The upper deck of a bunk bed rests along the wall on this rail, between posts 1979 mm apart. Take the lower edge and mid-length as datum. At each post an M6 bolt enters 32 mm deep at 12 mm height, and an 8 x 30 mm dowel at 45 mm stands 12 mm out. The mattress side must be 10 mm from the bolt line; the wall side has 16.5 mm. A slat batten, 35 mm wide, is held by eight 4 x 50 mm screws at 240 mm pitch, 10.5 mm up. On top at mid-length sits a spacer with four 8 x 50 mm dowels at 16 mm pitch, half in each piece; it ties in two guard rails, which take two thirds of a 1000 N load there. The guard rail above starts at 127 mm, and the gap must be 60 to 75 mm. Wall brackets 3 mm thick fix underneath with 4 x 25 mm screws at 889 and 911 mm either side. The shop's router can't take this length. We need 5,000 a year.

A height of 60 mm leaves a 67 mm gap below the guard rail. This rail's third of the load gives 165 N·m at mid-length. The four 8 mm spacer bores, 26 mm deep, cut the section there to about 9,400 mm³, so the stress is about 18 MPa, which suits pine.

The thickness comes from the barrel-nut bores, 25 mm from each end. They go 16 mm deep from the mattress side. Without the router they are made with a pointed drill in a jig, and a 10.2 mm drill's point runs 3.1 mm further. A 20 mm rail would keep only 0.9 mm of wood there. At 22 mm, with the extra on the wall side, 2.9 mm remains.

The batten and bracket screws get 2.4 mm pilot holes, 16 and 23 mm deep. The bar is moulded with 2 mm edge radii and cut square.

CAD program (CadQuery, mm):

```python
"""Rear deck rail."""

import cadquery as cq

LENGTH = 2055
POST = 38  # square
EASE = 2  # radius on the long edges of all timber
RAIL_T = 20
SIDE_H = 60
REAR_T = 22  # the rear rails are too long for the router; their nut bores end in a drill's point, so they are thicker on the wall side
SIDE_L = LENGTH - 2 * POST
SIDE_PINS = 12, 45
NUT_SET = 25  # a rail's end to its barrel nut: the least that a 10 mm nut asks
BOLT_BORE, BOLT_DEPTH, NUT_BORE = 7, 40, 10.2  # for M6 connector bolts and barrel nuts
DOWEL_D, DOWEL_L, DOWEL_IN_FACE, DOWEL_ROOM = 8, 30, 12, 1
SPACER_DOWEL_L, SPACER_DOWEL_COUNT, SPACER_DOWEL_PITCH = 50, 4, 16  # glued half their length into each piece
CLEAT_W, CLEAT_H, CLEAT_SCREW_PITCH = 35, 21, 240
BRACKET_T = 3
BRACKET_PITCH = 22
BRACKET_SPAN = 1800
NUT_L = 12
CLEAT_SCREW = (4, 50)
BRACKET_SCREW = (4, 25)


def row(count, pitch, middle=0):
    return [middle + (k - (count - 1) / 2) * pitch for k in range(count)]


CLEAT_SCREWS = row(max(2, round(SIDE_L / CLEAT_SCREW_PITCH)), CLEAT_SCREW_PITCH)
SPACER_DOWELS = row(SPACER_DOWEL_COUNT, SPACER_DOWEL_PITCH)
BRACKETS = row(2, BRACKET_SPAN)
BRACKET_SCREWS = [x for bracket in BRACKETS for x in row(2, BRACKET_PITCH, bracket)]

bolt, dowel = SIDE_PINS

timber = (
    cq.Workplane("XY")
    .box(SIDE_L, REAR_T, SIDE_H, centered=(True, True, False))
    .translate((0, (RAIL_T - REAR_T) / 2, 0))
    .edges("|X")
    .fillet(EASE)
)

# bolt and dowel bores in the ends
end = cq.Workplane("YZ", origin=(SIDE_L / 2, 0, 0))
bolt_bore = end.center(0, bolt).circle(BOLT_BORE / 2).extrude(-BOLT_DEPTH)
dowel_bore = end.center(0, dowel).circle(DOWEL_D / 2).extrude(-(DOWEL_L - DOWEL_IN_FACE + DOWEL_ROOM))
end_bores = bolt_bore.union(dowel_bore)

# barrel nut bores and cleat pilots in the inner face
inner_face = cq.Workplane("XZ", origin=(0, RAIL_T / 2, 0))
nut_bores = (
    inner_face.pushPoints([(way * (SIDE_L / 2 - NUT_SET), bolt) for way in (-1, 1)])
    .circle(NUT_BORE / 2)
    .extrude(RAIL_T / 2 + NUT_L / 2)
)
cleat_pilots = (
    inner_face.pushPoints([(x, CLEAT_H / 2) for x in CLEAT_SCREWS])
    .circle(0.6 * CLEAT_SCREW[0] / 2)
    .extrude(CLEAT_SCREW[1] - CLEAT_W + 1)
)

# spacer dowels in the top, bracket pilots in the bottom
spacer_seat = (
    cq.Workplane("XY", origin=(0, 0, SIDE_H))
    .pushPoints([(x, 0) for x in SPACER_DOWELS])
    .circle(DOWEL_D / 2)
    .extrude(-(SPACER_DOWEL_L / 2 + DOWEL_ROOM))
)
bracket_pilots = (
    cq.Workplane("XY")
    .pushPoints([(x, 0) for x in BRACKET_SCREWS])
    .circle(0.6 * BRACKET_SCREW[0] / 2)
    .extrude(BRACKET_SCREW[1] - BRACKET_T + 1)
)

result = (
    timber.cut(nut_bores)
    .cut(end_bores)
    .cut(end_bores.mirror("YZ"))
    .cut(cleat_pilots)
    .cut(spacer_seat)
    .cut(bracket_pilots)
)
```
